A shallow belt guard has a Ø78 hole in its flat cover, where the drive motor's shaft sticks out; this piece covers it. From the cover's outer face, a pulley boss of Ø54 reaches 15 out and an end washer of Ø48 reaches 25. Both turn at 2,930 rpm. As the belts stretch, the motor is moved up by as much as 18 mm from its lowest running position, and the hole's centre lies 7 above that position. The guard is 120 wide. One for each of 20 machines a year, in a hall full of grinding dust.

The turning parts stand out 25 mm at most, so the inside is 28 deep, which leaves 3 mm. The inner diameter equals the hole's, 78. With the motor fully up, the boss's edge is 18 − 7 + 27 = 38 from the cap's centre, against a radius of 39. That 1 mm is too tight: the motor's M10 screws have 0.5 of play in their slots and the guard's M6 screws 0.3 in their holes, which leaves 0.2 for all errors of welding, and a boss that rubs at 2,930 rpm throws sparks into the dust. So I ask the guard's designer to move the hole up by 2, to 9 above the motor's lowest running position, and the cap is welded on round it there. Then the boss's edge is at most 36 from the cap's centre, both with the motor fully up (18 − 9 + 27) and at its lowest (9 + 27), and 3 mm stays free; the screws' play leaves 2.2 of it for errors of welding. The cap's own shape is the same at either height, and the model below shows the cap alone.

A deep round cup in 2 mm sheet would need a drawing tool, which 20 pieces don't pay for. I turn it hollow from S235 bar, Ø84 and 31 high, with walls and end 3 thick, enough for a weld round its foot. It leaves 18 mm of the guard on each side. The outer edge has a 2 mm chamfer.

The model, in build123d:

```python
"""Shaft cap. The boss on the V-belt guard, over the motor's shaft."""

from build123d import *

shaft_cap_d = 84
shaft_cap_t = 3
shaft_cap_h = 31


def spun(points, mode=Mode.ADD, on=Location()):
    """Revolves an outline (radius, z) about the z axis; `on` may turn it over."""
    corners = [(on * Pos(r, 0, z)).position for r, z in points]
    revolve(Face(Wire.make_polygon(corners)), Axis.Z, mode=mode)


r, t, h = shaft_cap_d / 2, shaft_cap_t, shaft_cap_h
with BuildPart() as p:
    spun([(r - t, 0), (r, 0), (r, h - 2), (r - 2, h), (0, h), (0, h - t), (r - t, h - t)])

result = p.part
```
